- Job: turns the input of the gear that tilts a robot's wrist.
- The belt is HTD 5M, 9 mm wide and 360 mm long, from a flanged 18-tooth motor pulley 127.4 mm away. The motor must turn four times for three turns of this pulley.
- The shaft end is 11 mm in diameter and 9.5 mm long, and starts at a shoulder of 15 mm. It has a 4 x 4 x 8 mm key that stands 1.5 mm proud, and an M4 thread in its end.
- The belt's middle plane lies 9 mm from the shoulder.
- A cover's inner face lies 7.8 mm beyond that plane. Whatever holds the pulley must stay clear of it.
- Up to 1 N m and 3,500 rpm, reversing all the time, so no play on the shaft.
- Yearly need: 800.

Four to three from 18 teeth gives 24. I turn the pulley from 6061 bar sold with the HTD teeth on it, then broach the keyway.

To stay free of play it is clamped, not just keyed. A 21 mm hub reaches 9 mm back to the shoulder, and the bore is 10 mm long on a 9.5 mm shaft end. An end washer therefore presses on the pulley and never on the shaft.

The cover is close. With the washer on the pulley's outer face, 5 mm from the middle plane, washer and screw head would end at 5 + 1.5 + 4 = 10.5 mm. So I sink the seat into a 16 mm recess, 1 mm from the plane. The head then ends at 6.5 mm and clears the cover by 1.3 mm.

The keyway leaves 3.25 mm of hub above it. At 1 N m the key's side pushes with 182 N, roughly 30 MPa on its straight part, which the aluminium bears easily.

The part in CadQuery (millimetres):

```python
"""Pulley 5."""

from math import acos, asin, atan2, copysign, cos, hypot, pi, radians, sin
import cadquery as cq

LEAD_IN = 0.5
SLIP = 0.04
SEAT, HUB, LENGTH, MIDDLE, KEY = 11, 21, 10, 9, (4, 8, 2.5)
BELT_PITCH = 5
PITCH_LINE = 0.57
GROOVE, GROOVE_DEPTH, GROOVE_FLARE, TOOTH_TIP = 3.2, 2.2, 8, 0.45
PULLEY_WIDTH = {15: 17, 9: 10}


def toward(point, length, degrees):
    return point[0] + length * cos(radians(degrees)), point[1] + length * sin(radians(degrees))


def outline(circles):
    """The wire round a list of circles."""
    def point(circle, angle):
        return circle[0] + circle[2] * cos(angle), circle[1] + circle[2] * sin(angle)
    pairs = list(zip(circles, circles[1:] + circles[:1]))
    normals = [atan2(b[1] - a[1], b[0] - a[0]) - acos((a[2] - b[2]) / hypot(b[0] - a[0], b[1] - a[1])) for a, b in pairs]
    wire = cq.Workplane("XY").moveTo(*point(circles[0], normals[-1]))
    for k, (a, b) in enumerate(pairs):
        sweep_angle = (normals[k] - normals[k - 1]) % copysign(2 * pi, a[2])
        wire = wire.threePointArc(point(a, normals[k - 1] + sweep_angle / 2), point(a, normals[k]))
        wire = wire.lineTo(*point(b, normals[k]))
    return wire.close()


def pulley_radius(teeth):
    return teeth * BELT_PITCH / 2 / pi - PITCH_LINE


def pulley_teeth(teeth):
    """The section of an HTD 5M pulley: round roots, flared flanks, rounded tips."""
    root, tips = pulley_radius(teeth) - GROOVE_DEPTH + GROOVE / 2, pulley_radius(teeth) - TOOTH_TIP
    mouth = GROOVE_FLARE + asin((GROOVE / 2 + TOOTH_TIP - root * sin(radians(GROOVE_FLARE))) / tips) * 180 / pi
    groove = (tips, -mouth, TOOTH_TIP), (root, 0, -GROOVE / 2), (tips, mouth, TOOTH_TIP)
    return outline([(*toward((0, 0), reach, 360 * k / teeth + aside), r) for k in range(teeth) for reach, aside, r in groove])


def keyway(seat, key):
    """Its width, and how far it reaches from the axis."""
    width, _, depth = key
    return width + SLIP / 2, seat / 2 + width - depth + 0.25


teeth = 24
belt_width = 9

width = PULLEY_WIDTH[belt_width]
key_width, reach = keyway(SEAT, KEY)

wheel = pulley_teeth(teeth).extrude(width / 2, both=True)
hub = cq.Workplane("XY").circle(HUB / 2).extrude(-MIDDLE)

result = (
    wheel.union(hub)
    .faces(">Z").workplane(origin=(0, 0, 0))
    .cboreHole(SEAT, SEAT + KEY[0] + 1, width / 2 - (LENGTH - MIDDLE))
    # A fitting bore with its lead-in.
    .faces("<Z").edges(cq.selectors.RadiusNthSelector(0)).chamfer(LEAD_IN)
    .cut(cq.Workplane("XY").box(reach, key_width, 80, centered=(False, True, True)))
)
```
